A greased bearing cap on an underwater track arm is open at its outer end and needs closing. The cap is 56 mm outside with a 36 mm bore, and six M3 screws pass lengthwise through its wall on a 47 mm circle. The closure must also turn a 6 mm rod on the cap's axis, which has a flat 2.5 mm from its centre and drives an angle sensor, so there can be no slack between rod and arm. A shaft end and its nut stand 11 mm below the cap's rim. Outside is seawater at 1 bar, 1.5 bar in test, and stones knock against the face. Eight are needed a year.

One turned piece of 6061-T6 does both jobs: it seals the bore and grips the rod. Turning spigot, groove and rod bore in one chucking keeps the rod on the cap's axis.

The spigot is 35.95 mm across and 4 mm deep, with a groove for a 1.5 mm O-ring. It seals inside the circle of screws, so the screw holes need no seals of their own. At 1.5 bar the water presses with about 150 N, and it presses the lid onto its seat.

The plate is 3 mm thick and as wide as the cap. Its M3 screws are countersunk, so no head stands out for a stone to catch.

A 14 mm boss reaches 10 mm down, 1 mm short of the shaft's end. The rod's bore is blind, so there is no leak path through the face. An M3 set screw through the boss's side, 7 mm down, bears on the rod's flat and takes out the slack.

The part in FreeCAD (millimetres):

```python
"""Cap lid. Closes the cap, and turns the potentiometer's rod."""

import math
import FreeCAD as App
import Part
from FreeCAD import Vector

CLEAR = {3: 3.4, 4: 4.5, 5: 5.5, 6: 6.6}
SLIP = 0.05  # play of a pilot on its diameter, taken off the shaft
LEAD = 0.5  # lead-in chamfer
GROOVE_W = 2
GROOVE_DEPTH = 1.2
COUNTERSINK = {3: 6.8, 5: 11.4}  # ISO 10642
CAP_D = 56
CAP_LID_T = 3
CAP_CIRCLE = 47
CAP_SCREWS = 6
CAP_BORE = 36
CAP_SPIGOT = 4
CAP_BOSS = 10
CAP_BOSS_D = 14
CAP_SET_Z = -7
SEAT_D = 44
ROD_D = 6


def polar(radius, angle):
    return Vector(radius * math.cos(math.radians(angle)), radius * math.sin(math.radians(angle)), 0)


def circle_of(diameter, count, start=0):
    return [polar(diameter / 2, start + 360 * k / count) for k in range(count)]


def half_section(*corners):
    """Half section of a turned piece; a corner is (diameter, z) or (diameter, z, chamfer)."""
    points, outline = [Vector(d / 2, 0, z) for d, z, *_ in corners], []
    for k, (point, (_, _, *edge)) in enumerate(zip(points, corners)):
        beside = (points[k - 1], points[(k + 1) % len(points)])
        outline += [point + (other - point).normalize() * edge[0] for other in beside] if any(edge) else [point]
    return Part.Face(Part.makePolygon(outline + outline[:1]))


def oring_groove(z, way=1, seat=SEAT_D):
    """Corners of an O-ring groove about z in a spigot that enters that seat."""
    a, b, root = z - way * GROOVE_W / 2, z + way * GROOVE_W / 2, seat - 2 * GROOVE_DEPTH
    return [(seat - SLIP, a), (root, a), (root, b), (seat - SLIP, b)]


section = half_section((0, 0), (ROD_D, 0), (ROD_D, -CAP_BOSS, LEAD), (CAP_BOSS_D, -CAP_BOSS, LEAD), (CAP_BOSS_D, -CAP_SPIGOT),
                       (CAP_BORE - SLIP, -CAP_SPIGOT, 0.3), *oring_groove(-CAP_SPIGOT / 2, seat=CAP_BORE),
                       (CAP_BORE - SLIP, 0), (CAP_D, 0, 0.3), (CAP_D, CAP_LID_T, 0.3), (0, CAP_LID_T))
lid = section.revolve(Vector(0, 0, 0), Vector(0, 0, 1), 360)

for place in circle_of(CAP_CIRCLE, CAP_SCREWS):
    lid = lid.cut(Part.makeCylinder(CLEAR[3] / 2, CAP_LID_T, place))
    # 90 degree countersink: as deep as its radius
    lid = lid.cut(Part.makeCone(COUNTERSINK[3] / 2, 0, COUNTERSINK[3] / 2,
                                place + Vector(0, 0, CAP_LID_T), Vector(0, 0, -1)))

# set screw, through one side of the boss
lid = lid.cut(Part.makeCylinder(3 / 2, CAP_BOSS_D, Vector(0, 0, CAP_SET_Z), Vector(1, 0, 0)))

result = lid
Part.show(result)
```
